Closes the back of a servo motor, and carries rear bearing, encoder and two cable outlets. Datum: front joint face and shaft axis; y up, z rearwards, mm.

1. Motor body (stator housing): 90 bore, M4 threads at (±44.5, 26.3) and (±26.3, −44.5), 3 mm dowel at (18, 45.5) standing 3 out. An O-ring 87 × 1.5 seals the bore. V grooves 3 deep, at ±17 on both sides and below, run on into this part.
2. Bearing 15 × 35 × 11 from z −12 to −1, loaded with 165 N. It must slide but not creep round; a spring 2.5 high pushes it forward.
3. Resin ends at z −5.4, with a 48 bore.
4. Encoder, 50 across: M3 screws at (0, ±31.5) on faces at z 6.5. Earth screw M4 at (33, −4), same level.
5. Outlets: 27.6 square, centred at x ±20.1, z 17.2, on a face at y 48.2; M2.5 screws at 22.4 pitch; 18 mm lead ways.
6. Winding leads arrive at radius 33, between 48° and 66° and at 121.5°.
7. Cover face at z 35.5: pilot 84.04 × 3.3, seal cord 1.5, screws 3.5 at (±30.7, 36) and (±41.4, −24.4).

Bosses, windows and a platform on one body call for a die casting; I use A380. The die opens along the shaft, and one slide from above cores both lead ways.

A wall 3.5 mm thick crosses the housing and carries the bearing in a 43 mm hub, which reaches forward inside the resin's bore. The seat is 0.025 mm larger than the bearing, so the outer ring can slide. A groove 37.5 mm across takes a 1.5 mm O-ring, squeezed to 1.25 mm, against creep. The spring rests on a floor at z 1.5.

Two curved windows at radius 34.8, 8.6 mm wide at the wall's front and 9.2 mm at its rear, let the leads through. Drafted bosses bring the encoder and earth screws to one milled level.

Behind, the cover's pilot enters an 84.4 mm seat, and a step 1.15 mm deep squeezes the seal. Lugs 4 mm thick take the four M4 screws. Blind cores lighten the thick corners.

The part in FreeCAD (millimetres):

```python
"""Rear housing."""

import math
import FreeCAD as App
import Part
from FreeCAD import Vector

SQUARE = 98.3
AXIS_H = SQUARE / 2
FLANGE_T = 10.2
HOUSING_L = 123.8
REAR_L = 35.5
JOINT_AT = FLANGE_T + HOUSING_L
STOCK = 0.5  # on the machined faces of the castings
LEAD_IN, CAST_R = 0.5, 0.6
RIB_TOP = 31
GROOVE_FROM, GROOVE_ROOT, GROOVE_TO, GROOVE_DEPTH = 11, 17, 22.3, 3
BORE_D = 90
SCREW_OUT, SCREW_ACROSS = 44.5, 26.3
REAR_SCREWS = [(i * a, b) for a, b in ((SCREW_OUT, SCREW_ACROSS), (SCREW_ACROSS, -SCREW_OUT)) for i in (1, -1)]
DOWEL = (18, 45.5)
DOWEL_HOLE = 3.2
DOWEL_ROOM = 3.5
SPIGOT_L, SPIGOT_PLAY, SPIGOT_BORE = 5, 0.06, 82
SEAL_GROOVE_W = 2
SEAL_GROOVE_DEPTH = 1.15
SEAL_GROOVE_FROM = 1.5
CORNER_R, HEAD_HALF, FOOT_HALF, FOOT_BOTTOM = 46, 34.6, 20.5, -47.8
LOBE_HALF, LOBE_TOP, LOBE_BOTTOM, LOBE_CORNER = 47.1, 19.3, -30.7, 7
COVER_SCREWS = [(i * x, y) for x, y in ((30.7, 36), (41.4, -24.4)) for i in (1, -1)]
COVER_PILOT_HOLE = 2.8
COVER_PILOT_DEPTH = 10
REAR_PROUD, REAR_DRAFT, LUG_T, LUG_OUT, BAND_HALF, FLUTE_TIP = 0.5, 1, 4, 48.7, 36.6, 15.3
PLATFORM = 48.2
CAVITY_D, COVER_SEAT_D, COVER_SEAT_L, COVER_SEAL_D = 83.8, 84.4, 4, 88.2
REAR_BEARING, REAR_BEARING_AT = (15, 35, 11), 122  # 6202
REAR_HUB_D, REAR_HUB_L, REAR_HOLE_D = 43, 12.5, 26
WALL_FROM, WALL_TO, SPRING_H, FLOAT_PLAY = 1, 4.5, 2.5, 0.025
CREEP_GROOVE_D, CREEP_RING_AT = 37.5, REAR_BEARING_AT + REAR_BEARING[2] / 2  # an O-ring keeps the floating ring centred and from creeping
SPRING_SEAT = REAR_BEARING_AT + REAR_BEARING[2] + SPRING_H - JOINT_AT
WINDOW_R, WINDOW_W, WINDOW_ARC, WINDOW_ANGLES = 34.8, 9.4, 32, (57, 123)
BOSS_D, BOSS_TOP, BOSS_FOOT = 8, 6.5, -3
ENCODER_SCREWS = [(0, 31.5), (0, -31.5)]
EARTH_SCREW = (33, -4)
FRONT_CORES = [(42.3, -25.6, 6.2, 22.5, 2), (27.6, 40, 5, 9, 3.2), (*DOWEL, 3, 7.5, 3.5)]  # x, y, diameter, depth, draft
REAR_CORES = [(25.5, 42, 4.6, 9, 3.2), (19.5, 43.8, 4, 8, 3.5), (43.9, -18, 3.4, 10, 3), *[(x, y, COVER_PILOT_HOLE, 7, 2) for x, y in COVER_SCREWS if x > 0]]
CONNECTOR_X, CONNECTOR_AT, LEAD_HOLE = 20.1, 151.2, 18
BASE_PITCH = 22.4
BASE_SCREWS = [(i * BASE_PITCH / 2, j * BASE_PITCH / 2) for i in (1, -1) for j in (1, -1)]
BASE_THREAD, BASE_DRILL = 4.6, 5.4
ORIGIN, X_AXIS, Z_AXIS = Vector(0, 0, 0), Vector(1, 0, 0), Vector(0, 0, 1)


def lean(height, degrees):
    """How far a drafted wall leans over its height."""
    return height * math.tan(math.radians(degrees))


def polar(radius, degrees):
    return radius * math.cos(math.radians(degrees)), radius * math.sin(math.radians(degrees))


def turned(point, degrees):
    """A point (x, y, ...) turned about the origin."""
    c, s = polar(1, degrees)
    return (point[0] * c - point[1] * s, point[0] * s + point[1] * c, *point[2:])


def outline(points, z=0):
    """A closed wire at height z through points (x, y) or (x, y, corner radius)."""
    corners = []
    for before, point, after in zip([points[-1], *points[:-1]], points, [*points[1:], points[0]]):
        corner = Vector(point[0], point[1], z)
        if len(point) == 2:
            corners.append((corner, None, corner))
            continue
        radius = point[2]
        a = (Vector(before[0], before[1], z) - corner).normalize()
        b = (Vector(after[0], after[1], z) - corner).normalize()
        half = a.getAngle(b) / 2
        reach = radius / math.tan(half)
        middle = corner + (a + b).normalize() * (radius / math.sin(half) - radius)
        corners.append((corner + a * reach, middle, corner + b * reach))
    edges = []
    for (start, middle, end), following in zip(corners, [*corners[1:], corners[0]]):
        if middle is not None:
            edges.append(Part.Arc(start, middle, end).toShape())
        if end.distanceToPoint(following[0]) > 1e-6:
            edges.append(Part.LineSegment(end, following[0]).toShape())
    return Part.Wire(edges)


def section(*points):
    """A half section (radius, z), revolved about Z."""
    face = Part.Face(outline(points)).rotated(ORIGIN, X_AXIS, 90)
    return face.revolve(ORIGIN, Z_AXIS, 360)


def flipped(shape):
    """The shape upside down."""
    return shape.rotated(ORIGIN, X_AXIS, 180)


def tapped_hole(place, way, d, core, thread, drill):
    """A blind thread from a place inward, with the rest of its core hole."""
    return Part.makeCylinder(d / 2, thread, place, way).fuse(Part.makeCylinder(core / 2, drill, place, way))


def core_pin(d, depth, draft):
    """A die's pin with a rounded tip, from z = 0 upward."""
    return section((0, 0), (d / 2, 0), (d / 2 - lean(depth, draft), depth, CAST_R), (0, depth))


def cast_boss(d, height):
    """A drafted boss with a rounded foot, from z = 0 upward."""
    foot = d / 2 + 0.3
    return section((0, -1), (foot + 1, -1), (foot + 1, 0), (foot, 0, CAST_R), (d / 2, height), (0, height))


def spigot_stock(diameter, face, way):
    """What the lathe takes off a joint face and its spigot, with the O-ring groove; the spigot stands out from z = face toward way."""
    r, root = (diameter - SPIGOT_PLAY) / 2, diameter / 2 - SEAL_GROOVE_DEPTH
    steps = [(SQUARE, 0), (r, 0), (r, SEAL_GROOVE_FROM), (root, SEAL_GROOVE_FROM), (root, SEAL_GROOVE_FROM + SEAL_GROOVE_W), (r, SEAL_GROOVE_FROM + SEAL_GROOVE_W),
             (r, SPIGOT_L - LEAD_IN), (r - LEAD_IN, SPIGOT_L), (SPIGOT_BORE / 2 - 1, SPIGOT_L), (SPIGOT_BORE / 2 - 1, SPIGOT_L + 1), (SQUARE, SPIGOT_L + 1)]
    return section(*[(x, face + way * z) for x, z in steps])


def cross_outline(z, grow, top, lobe_corner):
    """The outline of cover and rear housing: a square head, two side lobes and a foot, joined by four straight slants whose ends lie on a circle."""
    r, head, lobe, foot = CORNER_R + grow, HEAD_HALF + grow, LOBE_HALF + grow, FOOT_HALF + grow
    upper, lower, bottom = LOBE_TOP + grow, LOBE_BOTTOM - grow, FOOT_BOTTOM - grow
    chord = lambda v: math.sqrt(r * r - v * v)
    corners = [(head, top, 0.8 + grow), (head, chord(head), 3), (chord(upper), upper, 2), (lobe, upper, 2.8 + grow), (lobe, lower, lobe_corner),
               (chord(lower), lower, 3), (foot, -chord(foot), 3), (foot, bottom, 3.5 + grow)]
    return outline(corners + [(-x, y, radius) for x, y, radius in corners[::-1]], z)


def rear_flutes():
    """Six V flutes that start near a point at the cover and deepen into the grooves of the stator housing."""
    out = AXIS_H + 25
    flutes = []
    for angle in (0, 180, 270):
        face = (LOBE_HALF if angle != 270 else -FOOT_BOTTOM) + REAR_PROUD
        for i in (1, -1):
            deep = [(out, GROOVE_FROM), (AXIS_H, GROOVE_FROM), (AXIS_H - GROOVE_DEPTH, GROOVE_ROOT), (AXIS_H, GROOVE_TO), (out, GROOVE_TO)]
            tip = [(out, FLUTE_TIP - 1.2), (face + 0.5, FLUTE_TIP - 1.2), (face - 0.1, FLUTE_TIP), (face + 0.5, FLUTE_TIP + 1.06), (out, FLUTE_TIP + 1.06)]
            wires = [outline([turned((x, i * y), angle) for x, y in points], z) for points, z in ((deep, -STOCK), (tip, REAR_L + STOCK))]
            flutes.append(Part.makeLoft(wires, True, True))
    return flutes


def rear_lead_cores():
    """The two ways for the leads, cored down from the platform."""
    return [Part.makeCone(LEAD_HOLE / 2, LEAD_HOLE / 2 - lean(23, 2.2), 23, Vector(i * CONNECTOR_X, PLATFORM + 2, CONNECTOR_AT - JOINT_AT), Vector(0, -1, 0))
            for i in (1, -1)]


def rear_cavity():
    """The encoder's room, as far as the rear die half forms it."""
    end, wall = REAR_L + STOCK, CAVITY_D / 2
    room = section((0, WALL_TO), (wall - lean(end - WALL_TO, 1.7), WALL_TO, 1), (wall, end), (0, end))
    boss = cast_boss(BOSS_D, BOSS_TOP + STOCK - WALL_TO)
    for x, y in ENCODER_SCREWS + [EARTH_SCREW]:
        room = room.cut(boss.translated(Vector(x, y, WALL_TO)))
    return room.removeSplitter()


def arc_slot(width, z):
    """The outline of a window: a slot along an arc about Z."""
    half, inner, outer = WINDOW_ARC / 2, WINDOW_R - width / 2, WINDOW_R + width / 2
    at = lambda radius, angle: Vector(*polar(radius, angle), z)
    tip = lambda way: at(WINDOW_R, way * half) + Vector(*polar(width / 2, way * (half + 90)), 0)
    arcs = [(at(outer, -half), at(outer, 0), at(outer, half)), (at(outer, half), tip(1), at(inner, half)),
            (at(inner, half), at(inner, 0), at(inner, -half)), (at(inner, -half), tip(-1), at(outer, -half))]
    return Part.Wire([Part.Arc(*points).toShape() for points in arcs])


def lead_window():
    top = WALL_TO + 1.2
    return Part.makeLoft([arc_slot(WINDOW_W - 2 * lean(top - WALL_FROM, 5), WALL_FROM), arc_slot(WINDOW_W, top)], True, True)


def rear_casting():
    """The rear housing as it leaves the die; the parting is its joint face, but the front die half reaches back to form the flutes."""
    face, end, nose = -STOCK, REAR_L + STOCK, -REAR_HUB_L - STOCK
    grow = REAR_PROUD + lean(end - face, REAR_DRAFT)
    spigot, spigot_end, hub, seat, floor = BORE_D / 2 + STOCK, face - SPIGOT_L, REAR_HUB_D / 2, REAR_BEARING[1] / 2 - 0.3, SPRING_SEAT - STOCK
    # the lower corner of each lobe tightens from the cover's radius to that of the stator housing's rib
    casting = Part.makeLoft([cross_outline(z, g, PLATFORM + g - 0.3, corner) for z, g, corner in ((face, grow, 2), (end, REAR_PROUD, LOBE_CORNER + REAR_PROUD))], True, True)
    # lugs for the four screws, in line with the ribs of the stator housing
    lug = lambda corner, inset: [(RIB_TOP + inset, GROOVE_ROOT + inset), (LUG_OUT - inset, GROOVE_ROOT + inset),
                                 (LUG_OUT - inset, RIB_TOP - inset, corner - inset), (RIB_TOP + inset, RIB_TOP - inset)]
    lower = lambda inset: [(y, -x, *r) for x, y, *r in lug(3.5, inset)]
    # the upper ones run on as a raised band up the sides of the head
    band = lambda inset: [*lug(1.5, inset)[:3], (BAND_HALF - inset, RIB_TOP - inset, 1 + inset),
                          (BAND_HALF - inset, PLATFORM + STOCK - inset, 1 - inset), (RIB_TOP + inset, PLATFORM + STOCK - inset)]
    for profile in (band, lower):
        for i in (1, -1):
            wires = [outline([(i * x, y, *r) for x, y, *r in profile(inset)], z) for z, inset in ((face, 0), (LUG_T, lean(LUG_T - face, 2.5)))]
            casting = casting.fuse(Part.makeLoft(wires, True, True))
    casting = casting.removeSplitter()
    casting = casting.cut(rear_flutes())
    casting = casting.cut(rear_cavity())
    casting = casting.cut(Part.makeCylinder(spigot - 1, WALL_FROM + 1 - face, Vector(0, 0, face)))
    # spigot, bearing wall and hub
    casting = casting.fuse(section(
        (spigot + 0.8, WALL_TO - 1), (spigot + 0.8, face), (spigot, face, CAST_R), (spigot - 0.2, spigot_end), (SPIGOT_BORE / 2 + 0.5, spigot_end), (SPIGOT_BORE / 2, WALL_FROM, 0.8),
        (hub + lean(WALL_FROM - nose, 2.8), WALL_FROM, 1), (hub, nose), (seat, nose), (seat - lean(floor - nose, 2.6), floor, 0.8), (0, floor),
        (0, WALL_TO - 1))).removeSplitter()
    casting = casting.cut(Part.makeCone(REAR_HOLE_D / 2, REAR_HOLE_D / 2 + 0.3, WALL_TO - floor, Vector(0, 0, floor)))
    boss = flipped(cast_boss(BOSS_D - 0.6, WALL_FROM - BOSS_FOOT))
    for x, y in ENCODER_SCREWS + [EARTH_SCREW]:
        casting = casting.fuse(boss.translated(Vector(x, y, WALL_FROM)))
    casting = casting.removeSplitter()
    # windows for the winding's leads
    for angle in WINDOW_ANGLES:
        casting = casting.cut(lead_window().rotated(ORIGIN, Z_AXIS, angle))
    # blind cores in the thick corners, hidden by the stator housing and by the cover
    for x, y, d, depth, draft in FRONT_CORES:
        pin = core_pin(d, depth, draft)
        casting = casting.cut([pin.translated(Vector(i * x, y, face)) for i in (1, -1)])
    for x, y, d, depth, draft in REAR_CORES:
        pin = flipped(core_pin(d, depth, draft))
        casting = casting.cut([pin.translated(Vector(i * x, y, end)) for i in (1, -1)])
    return casting.cut(rear_lead_cores())


def platform_screws():
    """(x, z) of the connectors' screws on the platform."""
    return [(i * CONNECTOR_X + x, CONNECTOR_AT - JOINT_AT + z) for i in (1, -1) for x, z in BASE_SCREWS]


seat, pilot, seal = (REAR_BEARING[1] + FLOAT_PLAY) / 2, COVER_SEAT_D / 2, COVER_SEAL_D / 2
housing = rear_casting()
housing = housing.cut(spigot_stock(BORE_D, 0, -1))
# seat of the floating bearing and its wave spring
housing = housing.cut(section((0, SPRING_SEAT), (seat, SPRING_SEAT), (seat, LEAD_IN - REAR_HUB_L), (seat + LEAD_IN, -REAR_HUB_L), (REAR_HUB_D / 2 + 1, -REAR_HUB_L),
                              (REAR_HUB_D / 2 + 1, -REAR_HUB_L - 1), (0, -REAR_HUB_L - 1)))
housing = housing.cut(Part.makeCylinder(CREEP_GROOVE_D / 2, SEAL_GROOVE_W, Vector(0, 0, CREEP_RING_AT - JOINT_AT - SEAL_GROOVE_W / 2)))
# rear face, with the seat for the cover's pilot and its O-ring
housing = housing.cut(section((0, REAR_L - COVER_SEAT_L), (pilot, REAR_L - COVER_SEAT_L), (pilot, REAR_L - SEAL_GROOVE_DEPTH), (seal, REAR_L - SEAL_GROOVE_DEPTH),
                              (seal, REAR_L), (SQUARE, REAR_L), (SQUARE, REAR_L + 1), (0, REAR_L + 1)))
housing = housing.cut(Part.makeBox(SQUARE, 5, 3 * REAR_L, Vector(-SQUARE / 2, PLATFORM, -1.5 * REAR_L)))
housing = housing.cut([tapped_hole(Vector(x, PLATFORM, z), Vector(0, -1, 0), 2.5, 2.05, BASE_THREAD, BASE_DRILL) for x, z in platform_screws()])
housing = housing.cut([Part.makeCylinder(BOSS_D / 2 + 0.5, 1, Vector(x, y, BOSS_TOP)) for x, y in ENCODER_SCREWS + [EARTH_SCREW]])
for places, d in ((ENCODER_SCREWS, 3), ([EARTH_SCREW], 4)):
    housing = housing.cut([Part.makeCylinder(d / 2, BOSS_TOP - BOSS_FOOT, Vector(x, y, BOSS_FOOT)) for x, y in places])
housing = housing.cut([Part.makeCylinder(4.5 / 2, LUG_T, Vector(x, y, 0)) for x, y in REAR_SCREWS])
housing = housing.cut([Part.makeCylinder(COVER_PILOT_HOLE / 2, COVER_PILOT_DEPTH, Vector(x, y, REAR_L - COVER_PILOT_DEPTH)) for x, y in COVER_SCREWS])
housing = housing.cut(Part.makeCylinder(DOWEL_HOLE / 2, DOWEL_ROOM, Vector(*DOWEL, 0)))

result = housing.removeSplitter()
Part.show(result)
```
